Tools hang on a demolition arm by two parallel pins that a lock spreads apart into opposed hooks. This part forms one pair of hooks; each tool carries two, 80 a year. From the rear pin's centre, the front pin is 302 mm forward and 105 mm lower, and the tool's mounting plate, 490 mm long, lies 200 mm below. The pins wear 72 mm sleeves. With the lock run back for a tool change, the front pin comes 56 mm nearer the rear one, to 264 mm between centres. Between neighbours there is a gap from 84 to 115 mm off the tool's middle. Prying puts up to 60 kN on each hook, square to the line of the pins. The tool is picked up by eye, in dust, so the hooks will be bumped from the side.

Behind the rear throat the metal is 61 mm deep. Taking the 60 kN about 67 mm off that section's middle, a 25 mm plate sees 260 MPa in bending and 39 in tension, and the curved inner edge raises that to an estimated 490. S355 would yield, so this is wear plate of 450 HB, which yields near 1,200 MPa and also resists the sleeves' rubbing.

Both throats are 72.4 mm wide, 0.4 over the sleeves. The opening between the hook tips is about 259 mm along the line of the pins, so the rear pin can be hooked in first and the front one lowered after it, before the lock spreads them. Swinging down about the rear pin, the front sleeve then reaches 300 mm from that pin's centre. The nearest corner of its hook's tip is 302 mm along the line of the pins and 36 above it, which is 304 from the same centre, so the sleeve passes it by only 4 mm. The straight foot runs 483 mm along the mounting plate for its weld, which needs preheat in this steel.

A cut edge is where a crack would begin, so both throats are ground after laser cutting. A 2 mm bevel round both faces leads the sleeves in when the operator is slightly off.

The model, in build123d:

```python
"""Adapter cheek.  Both throats are ground free of the cut edge: prying at relief is 490 MPa there, in plate that yields at 1200."""

import math
from build123d import *

def along(origin, angle, u, n=0):
    """The point u along a link that leaves origin at that angle, and n towards its back."""
    cos, sin = math.cos(math.radians(angle)), math.sin(math.radians(angle))
    return origin[0] + u * cos + n * sin, origin[1] + u * sin - n * cos


def bearing(a, b):
    return math.degrees(math.atan2(b[1] - a[1], b[0] - a[0]))


TOOL_PIN = (105, 302)
LOCK_SPAN = math.hypot(*TOOL_PIN)
ADAPTER_DROP = 200
ADAPTER_T = 25
CHEEK_LEAD_IN = 2
HOOK_D = 72
HOOK_PLAY = 0.4
LOCK_ANGLE = bearing((0, 0), TOOL_PIN)


def lobe(centre, radius):
    """A round end about a pin, in an outline that runs anticlockwise."""
    return *centre, 0, radius


def path(points, closed=True):
    """Lines through points (x, y), with rounded corners (x, y, r) and lobes."""
    spots = [(Vector(*p[:2]), *(*p, 0, 0)[2:4]) for p in points]
    runs = []
    for (a, _, ra), (b, _, rb) in zip(spots, spots[1:] + spots[:closed]):
        heading = math.radians(bearing(tuple(a), tuple(b))) - math.asin((rb - ra) / (b - a).length)
        way, right = Vector(math.cos(heading), math.sin(heading)), Vector(math.sin(heading), -math.cos(heading))
        runs.append([a + right * ra, b + right * rb, way])
    corners = list(zip(runs, runs[1:] + runs[:closed], spots[1:] + spots[:closed]))
    for before, after, (_, r, _) in corners:
        back = r * math.tan(math.radians(before[2].get_angle(after[2])) / 2)
        before[1], after[0] = before[1] - before[2] * back, after[0] + after[2] * back
    arcs = [Edge.make_tangent_arc(before[1], before[2], after[0]) for before, after, (_, r, big) in corners if r or big]
    return Wire([Edge.make_line(a, b) for a, b, _ in runs] + arcs)


def outline(points, mode=Mode.ADD):
    add(Face(path(points)), mode=mode)


def slot(a, b, width, mode=Mode.SUBTRACT):
    outline([lobe(a, width / 2), lobe(b, width / 2)], mode)


def cheek_outline(stock=0):
    """x runs down from the rear pin and y forward; stock is left in the hooks' throats."""
    def hook(u, up):
        return along((0, 0), LOCK_ANGLE, u, -up)

    outline([lobe((0, -14), 84), (ADAPTER_DROP, -98), (ADAPTER_DROP, 385), (90, 400, 30), (*hook(355, 76), 25),
             hook(302, 56), hook(302, 0), hook(43, 0), (*hook(43, 74), 10)])
    slot(hook(stock, 0), hook(LOCK_SPAN - stock, 0), HOOK_D + HOOK_PLAY)


with BuildPart() as part:
    with BuildSketch():
        cheek_outline()
    extrude(amount=ADAPTER_T)
    chamfer([edge for level in (0, -1) for edge in part.edges().group_by(Axis.Z)[level]], CHEEK_LEAD_IN)

result = part.part
```
